We need the lower half of the block that anchors a finger's air bellows to the back of a glove. Origin on the bellows' axis, y toward the fingertip, z up. Quantity: 50,000 a year.

- Cloth below: a cylinder of 25 mm radius along y, its crown at z = -8.
- Cap above: meets you at z = 0. Two 1.6 × 8 thread-forming screws at x = ±6.5; 3.4 mm of each lies in the cap.
- Nipple on the axis: 8.4 mm barrel with a groove 1.3 mm wide and 7.3 mm in diameter at y = 1.45; then an 11.8 mm collar from y = 2.1 to 2.95.
- Soft neck, 0.8 mm wall, on a 10 mm shank from y = 2.95 to the first fold at 7.75; barb crest at 5.95.
- A 6 mm air tube, swollen to 6.6 mm on its barb, leaves toward -y.

Stay within 19 mm wide and y = -9 to 7.75. The nipple pulls with 20 N along y. Nothing hard may reach the skin under the cloth.

The saddle must pass 20 N from the nipple to the cloth and hold the neck on its barb. It is moulded in ABS, which takes cement well: an open tub, 16.8 × 15.5 mm at the top, with 1.4 mm walls and floor.

A 1 mm keeper rib at y = 1.45 drops 0.4 mm into the nipple's groove. Its half ring bears on 5 mm², so 20 N gives 4 MPa. A second rib at y = 4.75, behind the barb crest, has a 0.3 mm land of 11.4 mm diameter. It leaves 0.7 mm for the 0.8 mm neck wall and grips it.

The sole is hollowed to 25 mm radius and cemented outside the cloth, at about 0.08 MPa in shear. Four 1.4 mm holes, clear of the ribs, take thread tacks against peeling. Two 4 mm bosses hold 1.28 mm pilots 5.5 mm deep; the screws reach 4.6 mm. The tube leaves through a 7.3 mm opening.

CAD program (CadQuery, mm):

```python
"""Base saddle."""

import cadquery as cq

DRAFT = 1
CORE_DRAFT = 0.55
PLAY = 0.3
BLOCK_W, BLOCK_L, SCREW_PITCH = 16.8, 15.5, 13
BLOCK_CORNER = 0.8
CROWN = 8  # from the axis of the bellows down to the cloth
SOLE_R, BLOCK_WALL, SCREW_BOSS_D = 25, 1.4, 4  # the saddle is a tub with a closed, hollow sole
CHAMBER_D = 12.2  # the room for a neck on its barb
RIB_D, RIB_W, RIB_LAND, RIB_AT = 11.4, 1, 0.3, 3  # this far inside the block, the narrow land of a rib squeezes the neck by an eighth behind its barb
KEEPER_AT = 1.45
KEEPER_LAP = 0.4
TUBE_HOLE_D = 7.3
TACK_HOLE_D, TACK_PITCH, TACK_L = 1.4, 6.6, 6.2  # two tacks of thread run crosswise through each sole, clear of its ribs
PILOT_D = 1.28
PILOT_DEPTH = 5.5
WAIST_D = 8.4


def drafted_block(width, length):
    """A block with rounded corners, from the axis of the bellows down to below the sole."""
    outline = cq.Sketch().rect(width, length).vertices().fillet(BLOCK_CORNER)
    return cq.Workplane("XY").placeSketch(outline).extrude(-2 * CROWN, taper=DRAFT)


def screw_bosses():
    """They stand on the side walls of a block, and locate a nipple by its collar"""
    return (
        cq.Workplane("XY")
        .rarray(SCREW_PITCH + SCREW_BOSS_D, 1, 2, 1)
        .slot2D(2 * SCREW_BOSS_D, SCREW_BOSS_D)
        .extrude(-2 * CROWN, taper=-CORE_DRAFT)
    )


def neck_seat(beyond=1):
    """The room between saddle and cap: a chamber with a rib for the neck; it narrows over the saddle's keeper"""
    end, chamber, rib, hole = BLOCK_L / 2, CHAMBER_D / 2, RIB_D / 2, TUBE_HOLE_D / 2
    rib_y, rib_half = end - RIB_AT, (RIB_W + PLAY / 2) / 2
    wall = end - BLOCK_WALL
    lip = WAIST_D / 2 - KEEPER_LAP
    profile = [
        (0, -end - beyond),
        (hole, -end - beyond),
        (hole, -wall),
        (chamber, -wall),
        (chamber, KEEPER_AT - RIB_W),
        (lip, KEEPER_AT - RIB_W),
        (lip, KEEPER_AT + RIB_W),
        (chamber, KEEPER_AT + RIB_W),
        (chamber, rib_y - rib_half),
        (rib, rib_y - RIB_LAND / 2),
        (rib, rib_y + RIB_LAND / 2),
        (chamber, rib_y + rib_half),
        (chamber, end + beyond),
        (0, end + beyond),
    ]
    seat = cq.Workplane("XY").polyline(profile).close().revolve(360, (0, 0, 0), (0, 1, 0))
    return seat.cut(screw_bosses())


def under_sole(depth):
    """All that lies deeper than this under the sole of a saddle."""
    return (
        cq.Workplane("XZ", origin=(0, 0, -CROWN - SOLE_R))
        .circle(SOLE_R - depth)
        .extrude(BLOCK_L, both=True)
    )


def saddle_tub():
    """The room in a saddle, round its screw bosses and ribs"""
    ribs = (
        cq.Workplane("XY")
        .pushPoints([(0, BLOCK_L / 2 - RIB_AT), (0, KEEPER_AT)])
        .rect(BLOCK_W, RIB_W)
        .extrude(-2 * CROWN, taper=-CORE_DRAFT)
    )
    return (
        drafted_block(BLOCK_W - 2 * BLOCK_WALL, BLOCK_L - 2 * BLOCK_WALL)
        .cut(ribs)
        .cut(screw_bosses())
        .cut(under_sole(-BLOCK_WALL))
    )


result = (
    drafted_block(BLOCK_W, BLOCK_L)
    .cut(under_sole(0))
    .cut(saddle_tub())
    .cut(neck_seat())
)
result = (
    result.cut(
        cq.Workplane("XY")
        .rarray(SCREW_PITCH, 1, 2, 1)
        .circle(PILOT_D / 2)
        .extrude(-PILOT_DEPTH, taper=CORE_DRAFT)
    )
    .cut(
        cq.Workplane("XY")
        .rarray(TACK_PITCH, TACK_L, 2, 2)
        .circle(TACK_HOLE_D / 2)
        .extrude(2 * CROWN, both=True)
    )
)
```
